On each side of a tracked sewer crawler a guard has to keep stones, thrown or pushed in by the track, off the flank of the hull. It stands on a flat cross beam 45 mm wide, which has two 4.5 mm holes coming up through it, 21 mm apart and centred on that width, on a line 5 mm outside the hull's cover; the hull's top is 68 mm above the beam. A wedged stone can push on the guard's top edge with the peak pull of one track, 250 N, square to the flank, in water and grit, and the yearly need is 200.

A plain upright plate does this, milled from 6061 and powder coated. It is as wide as the beam, 45 mm, and 76 mm high, so over that width it covers the flank and ends 8 mm above the hull. The two upper corners are rounded to 2 mm.

The foot decides the thickness. A push of 250 N at 76 mm is 19 N m, which puts about 40 MPa into a 45 × 8 mm section. The same moment pries on the two screws with only half the thickness as lever: 19 N m/4 mm/2 = 2.4 kN each, which an M4 screw can hold. At 8 mm there are also 2 mm of metal on each side of the M4 threads, which go 10 mm up into the lower edge.

The part in CadQuery (millimetres):

```python
"""Strap."""

import cadquery as cq

PITCH = {2: 0.4, 2.5: 0.45, 3: 0.5, 4: 0.7, 5: 0.8, 6: 1.0, 8: 1.25}  # ISO metric coarse
AXLE_Z = 156
HULL_H = 34
BEAM_X = (-92, -47)
BEAM_SCREWS = (-80, -59)
BEAM_TOP = AXLE_Z - HULL_H
STRAP_T = 8
STRAP_TOP = 198


def tapped(places, d, depth):
    """Blind threads, drilled three pitches deeper."""
    return places.cboreHole(round(d - PITCH[d], 2), d, depth, depth + 3 * PITCH[d])


def make_strap():
    """Stands on the cross beam and guards the hull's flank. Drawn lying flat: x from the middle of the beam's width, y up from the beam, z through the thickness."""
    strap = (
        cq.Workplane("XY")
        .box(BEAM_X[1] - BEAM_X[0], STRAP_TOP - BEAM_TOP, STRAP_T, centered=(True, False, False))
        .edges("|Z and >Y")
        .fillet(2)
    )
    screws = (
        strap.copyWorkplane(cq.Workplane("XZ", origin=(0, 0, STRAP_T / 2)))
        .pushPoints([(x - sum(BEAM_X) / 2, 0) for x in BEAM_SCREWS])
    )
    return tapped(screws, 4, 10)


result = make_strap()
```
